Design the fixed body of a direct-drive yaw unit, which turns a 2 kg gimbal under a drone. It must keep motor and bearing on one axis, since the motor's air gap is only 0.5 mm.

Z = 0 is the underside of the deck that carries the unit; the output points down.
- A cap lies between Z = 0 and −2. Its 76 mm spigot reaches Z = −3.2.
- Stator: 76 mm outside, core from Z = −7.2 to −15.2, windings from −4.2 to −18.2. It is bonded in.
- Lower bearing: 42 mm outside, from Z = −19.2 to −26.2. It carries the hanging load.
- Four M3 screws come from above on an 85 mm circle, at 45° to the deck's axes.
- A turning flange of 54 mm begins at Z = −28.
- Below Z = −23 the unit passes a 64 mm hole.
- Loads: 40 N downward, 0.9 N m of motor torque.

Yearly need: 40.

Concentricity governs this part. I turn it from 6061 with the stator seat and the bearing seat cut in one chucking, so no re-clamping error comes between them.

The stator seat is 76.05 mm, which leaves a thin film for the bond, and the same bore centres the cap's spigot. A ledge 1.5 mm wide at Z = −15.2 sets the stator's height. The wall round it is about 1.5 mm, enough for 0.9 N m and a small hanging load.

The bearing seat is 41.99 mm, a light press. Under it a 1 mm lip reaches in by 1.2 mm and carries the bearing's outer ring, so the gimbal's weight rests on metal and not on the press fit. The nose is 47 mm across and ends at Z = −27.2, 0.8 mm above the turning flange.

The upper flange is 4.5 mm thick for the M3 threads. Four flats, 79.6 mm across, remove its rim where no screw needs it.

The model, in build123d:

```python
"""Yaw housing."""

from collections import namedtuple
from functools import cache
from math import cos, radians, sin
from build123d import *

WALL = 1.5
Drive = namedtuple("Drive", "bore outer width stator rotor hollow flange pcd nut_d nut_h thread")
YAW = Drive(30, 42, 7, 76, 48, 24, 54, 46, 45, 7, 1.5)  # bearings 6806, locknut KM6
CAP_T = 2
CAP_FACE = -3.2
MOTOR_ROOM = 16
STACK = 8
DRIVE_FLANGE_T = 4.5
BEARING_GRIP = 0.01
CUT, KEEP = Mode.SUBTRACT, Mode.INTERSECT
STANDING = (Align.CENTER, Align.CENTER, Align.MIN)


def polar(r, angle):
    return (r * cos(radians(angle)), r * sin(radians(angle)))


def bolt_circle(pcd):
    return [polar(pcd / 2, angle) for angle in (45, 135, 225, 315)]


def outline(points, plane=Plane.XY):
    """A polygon; a corner with a third number is rounded to that radius."""
    with BuildSketch(plane) as sketch:
        Polygon(*[p[:2] for p in points], align=None)
        for x, y, radius in (p for p in points if len(p) > 2):
            fillet(sketch.vertices().sort_by_distance((x, y, 0))[0], radius)
    return sketch.sketch


def rounds(places, d, z0, z1, mode=Mode.ADD):
    """A cylinder from z0 to z1 at each place."""
    with Locations(*places), Locations((0, 0, min(z0, z1))):
        Cylinder(d / 2, abs(z1 - z0), align=STANDING, mode=mode)


def holes(places, d, z0, z1):
    rounds(places, d, z0, z1, CUT)


def turned(profile, mode=Mode.ADD):
    """A body of revolution about Z from (radius, z) corners."""
    revolve(outline(profile, Plane.XZ), Axis.Z, mode=mode)


def front_bearing_z(drive):
    return CAP_FACE - MOTOR_ROOM - drive.width


def drive_screws(drive):
    return bolt_circle(drive.stator + 9)


def drive_flat(drive):
    return drive.stator / 2 + WALL + 0.3


def housing_profile(drive):
    seat, bore, floor, front = (drive.outer - BEARING_GRIP) / 2, drive.stator / 2 + 0.025, CAP_FACE - MOTOR_ROOM, front_bearing_z(drive)
    wall, rim, shoulder, flange = drive.stator / 2 + WALL, drive.stator / 2 + 8, CAP_FACE - (MOTOR_ROOM + STACK) / 2, -CAP_T - DRIVE_FLANGE_T
    return [(bore + 0.3, -CAP_T), (rim - 0.3, -CAP_T), (rim, -CAP_T - 0.3), (rim, flange + 0.3), (rim - 0.3, flange), (wall, flange), (wall, floor - 0.3), (wall - 1.5, floor - 1.8),
            (seat + 2.5, floor - 1.8), (seat + 2.5, front - 0.5), (seat + 2, front - 1), (seat - 1.2, front - 1), (seat - 1.2, front), (seat, front), (seat, floor - 0.4), (seat + 0.4, floor),
            (bore - 1.5, floor), (bore - 1.5, shoulder), (bore, shoulder), (bore, -CAP_T - 0.3)]


@cache
def drive_housing(drive):
    with BuildPart() as housing:
        turned(housing_profile(drive))
        Box(2 * drive_flat(drive), 2 * drive_flat(drive), 100, mode=KEEP)
        holes(drive_screws(drive), 3, -CAP_T - DRIVE_FLANGE_T, 0)
    return housing.part


result = drive_housing(YAW)
```
